Two upright spline shafts carry the turning and reaching motion up to a robot's arm. Each is driven at its foot by a belt from a servo motor, at a quarter of the motor's speed. Design the large pulley for both: 800 a year.

Heights are from the base plate's top, through which the shaft comes up. The shaft is plain and 10 mm across there, with two flats, 0.5 deep and 6 long, centred at 9.5 mm and 90 degrees apart. The belt is GT3 with 3 mm pitch and 9 mm wide, its middle at 20.5 mm; its back lies 0.8 mm outside the pitch line. The motor's pulley has 18 teeth and flanges.

A frame post's corner stands 36 mm from the shaft's axis, and the belt must pass it. The motor gives 0.36 N m at its peak. The drive starts, stops and reverses at every wafer, so keep the pulley light. Clean air, 15 to 35 °C.

A quarter of the speed from 18 teeth asks for 72. Their pitch radius is 72 x 3 / 2π = 34.4 mm, so the belt's back runs at 35.2 mm and passes the post.

I turn the pulley from 6061-T6, with bore and rim in one chucking so that the belt's tension stays even, and then mill the tooth gaps. The face is 10 mm wide for the 9 mm belt. The motor's pulley has the flanges, so this one needs none.

To keep it light, the upper side is turned out to a web of 4 mm inside a rim of 5 mm. That removes 15.4 cm³, or 42 g.

The hub hangs below the rim, 22 mm across and 11 long, and ends 4.5 mm above the base. Its two M4 set screws meet the shaft's flats there, clear of the teeth and the belt. The peak torque is 4 x 0.36 = 1.44 N m. At the flats, 4.5 mm from the axis, that makes 320 N, shared by the two screws.

CAD program (CadQuery, mm):

```python
"""Driven pulley. z = 0 is the underside of its rim, 15.5 mm above the base plate's top."""

import math
import cadquery as cq

BELT_PITCH = 3
BELT_LAND = 0.38
BELT_TOOTH = 1.14
TOOTH_TIP_R, TOOTH_FLANK_R, TOOTH_FLANK_SET, TOOTH_CORNER = 0.85, 1.52, 0.61, 0.25  # the 3 mm GT tooth; a flank's centre lies so far beyond its middle
GROOVE_EASE, FACE = 1.35, 10  # a groove has the tooth's form and depth, with radii larger by GROOVE_EASE / teeth, so that the tooth can roll in
SPLINE_D = 10
TEETH = 72
DRIVEN_HUB_D, DRIVEN_HUB_L, DRIVEN_WEB_T, DRIVEN_RIM_T, DRIVEN_SCREW_DROP, DRIVEN_SCREW_ANGLES = 22, 11, 4, 5, 6, (0, 90)


def polar(r, angle):
    return cq.Vector(r * math.cos(math.radians(angle)), r * math.sin(math.radians(angle)))


def solve(f, low, high):
    for _ in range(50):
        middle = (low + high) / 2
        low, high = (middle, high) if f(middle) * f(low) > 0 else (low, middle)
    return low


def arc_middle(centre, r, start, end):
    return centre + ((start - centre) + (end - centre)).normalized() * r


def flip(point):
    return cq.Vector(point.x, -point.y)


def groove(tip):
    """The tooth gap on +x of a 3MGT pulley: a round bottom in which the belt's tooth beds, two flanks, and round corners."""
    ease = GROOVE_EASE / TEETH
    bottom_r, flank_r = TOOTH_TIP_R + ease, TOOTH_FLANK_R + ease
    bottom = cq.Vector(tip - BELT_TOOTH + bottom_r, 0)  # the centres of the three arcs
    flank = bottom + cq.Vector(math.sqrt((flank_r - bottom_r) ** 2 - TOOTH_FLANK_SET ** 2), -TOOTH_FLANK_SET)
    angle = solve(lambda a: (flank - polar(tip - TOOTH_CORNER, a)).Length - flank_r - TOOTH_CORNER, 0, 180 / TEETH)
    corner = polar(tip - TOOTH_CORNER, angle)

    edge = polar(tip, angle)
    low, high = (flank + (centre - flank).normalized() * flank_r for centre in (bottom, corner))
    corner_middle = arc_middle(corner, TOOTH_CORNER, edge, high)
    flank_middle = arc_middle(flank, flank_r, high, low)
    return (
        cq.Workplane("XY")
        .moveTo(tip + 1, 0)
        .lineTo(edge.x, edge.y)
        .threePointArc(corner_middle, high)
        .threePointArc(flank_middle, low)
        .threePointArc((tip - BELT_TOOTH, 0), flip(low))
        .threePointArc(flip(flank_middle), flip(high))
        .threePointArc(flip(corner_middle), flip(edge))
        .close()
        .extrude(FACE)
    )


rim = 2 * (TEETH * BELT_PITCH / math.tau - BELT_LAND)
dish = rim - 2 * DRIVEN_RIM_T

# half the section of the turned piece, from (diameter, z) corners
corners = [
    (SPLINE_D, -DRIVEN_HUB_L),
    (DRIVEN_HUB_D, -DRIVEN_HUB_L),
    (DRIVEN_HUB_D, 0),
    (rim, 0),
    (rim, FACE),
    (dish, FACE),
    (dish, DRIVEN_WEB_T),
    (SPLINE_D, DRIVEN_WEB_T),
]
pulley = (
    cq.Workplane("XZ")
    .polyline([(d / 2, z) for d, z in corners])
    .close()
    .revolve(360, (0, 0), (0, 1))
)

gap = groove(rim / 2).val()
grooves = cq.Workplane("XY").polarArray(0, 0, 360, TEETH).eachpoint(lambda loc: gap.moved(loc))
pulley = pulley.cut(grooves)

screw = cq.Workplane("YZ", origin=(DRIVEN_HUB_D / 2, 0, -DRIVEN_SCREW_DROP)).circle(4 / 2).extrude(-8)
for angle in DRIVEN_SCREW_ANGLES:
    pulley = pulley.cut(screw.rotate((0, 0, 0), (0, 0, 1), angle))

result = pulley
```
